- Upright at each corner of a robot's battery bay. It hangs the bay's floor frame from the main frame.
- Datum: the post's foot, on a 40 mm wide sill. The main frame's underside, also 40 mm wide, is 293.5 mm above.
- A shelf for the electronics is fixed to the post's outboard side, its middle 177 mm up.
- A 2 mm panel closes the bay on the side that faces the axle. It has 6 mm holes for M5 screws on the post's centre line, 40 and 260 mm up, and must come off for service.
- The trays for battery and electronics pass 31.5 and 26.5 mm from the post's centre line.
- In a laden stop: 2 kN of pull, and 650 N fore and aft between ends that are both held.
- Road spray. 800 a year.

Both neighbours are 40 mm wide, so a 40 x 40 mm tube lands flush on them and leaves 6.5 mm beside the nearer tray. I take S235 with a 2 mm wall, sawn square and welded at both ends.

With both ends held, 650 N over half the height gives 95 N m. Over 3,500 mm³ that is 27 MPa, and the 2 kN pull adds 7. The wall is set by welding and stock, not by strength.

Two millimetres hold only two and a half turns of an M5 thread. The panel's two holes are therefore 7 mm, for blind rivet nuts, and go through the outer wall only. They also let gas out of the closed tube during welding.

CAD program (CadQuery, mm):

```python
"""Bay post."""

import cadquery as cq

TUBE, TUBE_WALL, TUBE_R = 40, 2, 4
SKIN = 1.5  # deck sheet, on top of the main frame
DECK_Z = 500
FRAME_Z = DECK_Z - SKIN - TUBE / 2  # middle of the top tubes
UNDER_FRAME = FRAME_Z - TUBE / 2
SILL_Z = 145
BAY_FLOOR = SILL_Z + TUBE / 2
BULKHEAD_SCREW_Z = (205, 425)
RIVET_NUT = {5: (7, 10, 1, 12, 5.5), 6: (9, 13, 1.5, 14, 6.5)}  # hole, head, head's height, depth, thread's length


def tube(length):
    """Square tube along z, its middle at the origin."""
    inside = TUBE - 2 * TUBE_WALL
    bore = cq.Workplane("XY").box(inside, inside, length).edges("|Z").fillet(TUBE_R - TUBE_WALL)
    return cq.Workplane("XY").box(TUBE, TUBE, length).edges("|Z").fillet(TUBE_R).cut(bore)


def tube_holes(stations, diameter):
    """Holes in the tube's +y wall."""
    return (
        cq.Workplane("XZ", origin=(0, TUBE / 2, 0))
        .pushPoints([(0, z) for z in stations])
        .circle(diameter / 2)
        .extrude(TUBE_WALL)
    )


result = tube(UNDER_FRAME - BAY_FLOOR).cut(
    tube_holes([z - (UNDER_FRAME + BAY_FLOOR) / 2 for z in BULKHEAD_SCREW_Z], RIVET_NUT[5][0])
)
```
